A robot's fixed right upper arm is a hollow shell in two halves, and this is the half that faces away from the body; 500 are made a year. With x outward from the robot's middle plane, y aft of its axis and z from the floor, the inner half's rim lies at x = 237, 234, 230, 222 and 190 for z = 892, 960, 1,040, 1,120 and 1,214, and at the middle three heights spans y = -48 to 42, -38 to 68 and -21 to 86; at the first and last the arm closes in rounded ends. Its three screw bosses end at x = 230, 219 and 206, at (y, z) = (-6, 972), (14, 1,045) and (30, 1,116), and ribs at z = 970, 1,053 and 1,135 reach 2.8 mm past the rim on both edges, 2.7 mm inside the skin. A flat trim plate, 2 mm thick, covers y = -31 to 60 and z = 921 to 1,156 and must hide the screws. The inner half hangs the arm, so only visitors' knocks reach this one, which may extend to x = 270.

The inner half already carries the arm, so this half is a light cover: ABS, moulded with a 2.5 mm wall and painted.

The trim plate is flat, so I cut the rounded arm off flat at x = 245. A pocket 0.6 mm deep, 0.2 mm larger than the plate all round, locates the plate and leaves it 1.4 mm proud.

Three wells, 7 mm at the bottom, run from that pocket down to the bosses. The deepest is about 36 mm. Their 2.5 mm floors have 3.4 mm holes and bear on the bosses, so short thread-forming screws serve everywhere, and the plate hides all three.

The rim follows the inner half's curved edge and stands 0.1 mm back from the seam. It needs no lip of its own: the inner half's six ribs slide inside this wall with 0.2 mm of play and hold the two skins level.

CAD program (build123d, mm):

```python
"""Upper arm outer right. Drawn as the left one, with x outward, then mirrored: in the result outward is -x."""

import math
from bisect import bisect
from functools import cache
from itertools import accumulate
from build123d import *

THIN = 2.5  # small mouldings
SEAM = 0.1  # each half stands back so far from a seam
DRAFT = 1
CORNER = 1.5  # inside radius where moulded walls meet
CLEAR = {3: 3.4, 4: 4.5, 5: 5.5, 6: 6.6, 8: 9}  # ISO 273 medium clearance holes
UPPER_ARM = ((892, -50, 14, 221, 254, 237), (960, -48, 42, 216, 256, 234), (1040, -38, 68, 205, 257, 230), (1120, -21, 86, 190, 256, 222), (1170, -4, 92, 175, 246, 208), (1214, 14, 94, 158, 228, 190))
UPPER_ENDS = (7, 2)
OVAL_X = 245
OVAL = ((32, 1156), (52, 1136), (60, 1085), (48, 1020), (22, 958), (0, 928), (-16, 921), (-28, 936), (-31, 985), (-25, 1045), (-10, 1105), (10, 1144))
UPPER_SCREWS = ((-6, 972), (14, 1045), (30, 1116))  # (y, z)
HANGING = Plane((0, 0, 0), x_dir=(0, 0, 1), z_dir=(1, 0, 0))
UP = (0, 0, 1)
LEFT = (1, 0, 0)


def smooth(xs, ys):
    """A natural cubic spline through the points, running on straight beyond them."""
    h = [b - a for a, b in zip(xs, xs[1:])]
    rate = [(b - a) / step for a, b, step in zip(ys, ys[1:], h)]
    bend = [0.0] * len(xs)
    for _ in range(40):
        for k in range(1, len(h)):
            bend[k] = (6 * (rate[k] - rate[k - 1]) - h[k - 1] * bend[k - 1] - h[k] * bend[k + 1]) / (2 * (h[k - 1] + h[k]))

    def value(x):
        k = min(max(bisect(xs, x) - 1, 0), len(h) - 1)
        t = min(max(x - xs[k], 0), h[k])
        start, change = rate[k] - h[k] * (2 * bend[k] + bend[k + 1]) / 6, (bend[k + 1] - bend[k]) / h[k]
        return ys[k] + start * t + bend[k] * t**2 / 2 + change * t**3 / 6 + (start + bend[k] * t + change * t**2 / 2) * (x - xs[k] - t)

    return value


def hull(rows, inset=0, at=Plane.XY, ends=None, rings=25):
    """A flowing solid along X through rows (x, y0, y1, z0, z1, z of the widest line, fullness below, fullness above), its skin moved in by inset. ends: the two powers that round its ends."""
    xs, *columns = zip(*rows)
    columns = [smooth(xs, c) for c in columns]

    def point(u, turn):
        c = math.cos(math.pi * u)
        along, size = (-math.copysign(abs(c) ** (2 / ends[0]), c), math.sin(math.pi * u) ** (2 / ends[1])) if ends else (2 * u - 1, 1)
        x = xs[0] + (xs[-1] - xs[0]) * (along + 1) / 2
        y0, y1, z0, z1, mid, below, above = (f(x) for f in columns)
        c, s = math.cos(turn), math.sin(turn)
        n, high = (above, z1 - mid) if s > 0 else (below, mid - z0)
        r = size * (abs(c) ** n + abs(s) ** n) ** (-1 / n)
        return Vector(x, (y0 + y1) / 2 + (y1 - y0) / 2 * r * c, mid + high * r * s)

    def skin(u, turn):
        p = point(u, turn)
        return p - (point(u, turn + 1e-4) - p).normalized().cross((point(u + 1e-4, turn) - p).normalized()).normalized() * inset

    first = math.asin(0.1 ** (ends[1] / 2)) / math.pi if ends else 0
    fine = [first + (1 - 2 * first) * k / 600 for k in range(601)]
    if ends:
        c = math.cos(math.pi * first) ** (2 / ends[0])
        fine = [math.acos(math.copysign(abs(a) ** (ends[0] / 2), a)) / math.pi for a in (c * math.cos(math.pi * k / 600) for k in range(601))]
    line = [point(u, 0) for u in fine]
    steps = [b - a for a, b in zip(line, line[1:])]
    run = [0, *accumulate(a.length + bool(ends) * 0.6 * a.get_angle(b) for a, b in zip(steps, steps[1:] + steps[-1:]))]
    wires = []
    for k in range(rings):
        u = fine[min(bisect(run, run[-1] * k / (rings - 1)) - 1, 600)]
        points = [skin(u, math.radians(35 + 15 * j)) for j in range(24)]
        if k in (0, rings - 1):
            points = [Vector(sum(q.X for q in points) / 24, p.Y, p.Z) for p in points]
        ways = [(points[j + 1] - points[j - 1]) * (2 / 3) - (points[j + 2] - points[j - 2]) / 12 for j in (0, 12, 0)]
        wires.append(at * Wire([Edge.make_spline((points * 2)[12 * j : 12 * j + 13], ways[j : j + 2], parameters=list(range(13)), scale=False) for j in (0, 1)]))
    return Solid.make_loft(wires)


def loop(points, grow=0, mirrored=True):
    """A face inside a closed spline, grown all round; mirrored: the points are its right half."""
    points = [*points, *((-u, v) for u, v in points[-2:0:-1] if mirrored)]
    edge = Edge.make_spline([Vector(*p) for p in points], periodic=True)
    hand = math.copysign(1, sum(a[0] * b[1] - a[1] * b[0] for a, b in zip(points, points[1:] + points[:1])))
    spots = [edge @ (k / 60) + (edge % (k / 60)).cross(Vector(0, 0, hand)) * grow for k in (*range(2, 60), 0, 1)]
    edge = Edge.make_spline(spots, periodic=True)
    return Face(Wire([edge.trim(k / 13, (k + 1) / 13) for k in range(13)]))


def prism(face, plane, start, end):
    """The face, laid on the plane, from start to end along its normal."""
    return Solid.extrude((plane.offset(start) * face).faces()[0], plane.z_dir * (end - start))


def peg(at, way, d, length, draft=DRAFT):
    """A round boss or hole that starts at d and widens by its draft."""
    plane = Plane(at, z_dir=way)
    return Solid.make_cone(d / 2, d / 2 + length * math.tan(math.radians(draft)), length, plane) if draft else Solid.make_cylinder(d / 2, length, plane)


def slab(x=(-400, 400), y=(-400, 400), z=(-100, 1600)):
    """All that lies between these limits."""
    return Solid.make_box(x[1] - x[0], y[1] - y[0], z[1] - z[0], Plane((x[0], y[0], z[0])))


def cups(wells, level):
    """Screw wells (seat, way they open, bore, floor, length): level 0 is their hollow, 1 their outside."""
    return [peg(Vector(at) + Vector(way) * floor * (1 - level), way, d + 4 * level, length + 2 - level) for at, way, d, floor, length in wells]


def seat(at, way=UP):
    """Where a screw or fitting bears, its z toward the side it comes from."""
    return Location(Plane(at, z_dir=way))


def drill(spots, d, depth=20):
    """Holes in the piece that is being built."""
    with Locations(*spots):
        Hole(d / 2, depth)


UPPER_ROWS = [(z, -back, -front, inner, outer, mid, 2.1, 2.1) for z, front, back, inner, outer, mid in UPPER_ARM]
UPPER_INSIDE = smooth([r[0] for r in UPPER_ARM], [r[3] for r in UPPER_ARM])
UPPER_WELLS = [((round(UPPER_INSIDE(z)) + 15, y, z), LEFT, 7, THIN, 60) for y, z in UPPER_SCREWS]


@cache
def upper_body(inset=0):
    return hull(UPPER_ROWS, inset, HANGING, UPPER_ENDS, 31)


def inboard(rows, shift, at=Plane.XY):
    """All that lies on the body's side of an arm's seam."""
    mid, low, high = smooth([r[0] for r in rows], [r[5] for r in rows]), rows[0][0] - 60, rows[-1][0] + 60
    edge = [(x, mid(x) + shift) for x in (low + (high - low) * k / 20 for k in range(21))]
    with BuildSketch() as side:
        with BuildLine():
            Spline(*edge)
            Polyline(edge[-1], (high, -300), (low, -300), edge[0])
        make_face()
    return at * prism(side.sketch, Plane.XZ, -200, 200)


def upper_room():
    """The hollow behind the upper arm's flat face."""
    with BuildPart() as part:
        add(upper_body(THIN) & slab(x=(0, OVAL_X - THIN)))
        fillet(part.faces().filter_by(Plane.YZ).edges(), CORNER)
    return part.part


@cache
def make_upper_arm_outer_left():
    with BuildPart() as part:
        add(upper_body() & slab(x=(0, OVAL_X)))
        add(inboard(UPPER_ROWS, SEAM, HANGING), mode=Mode.SUBTRACT)
        add(upper_room(), mode=Mode.SUBTRACT)
        add([c & slab(x=(0, OVAL_X - 1)) for c in cups(UPPER_WELLS, 1)])
        add(cups(UPPER_WELLS, 0), mode=Mode.SUBTRACT)
        add(prism(loop(OVAL, 0.2, False), Plane.YZ, OVAL_X - 0.6, 300), mode=Mode.SUBTRACT)
        drill([seat(w[0], LEFT) for w in UPPER_WELLS], CLEAR[3], 5)
    return part.part


piece = make_upper_arm_outer_left()

with BuildPart() as part:
    add(piece)
    mirror(about=Plane.YZ, mode=Mode.REPLACE)

result = part.part
```
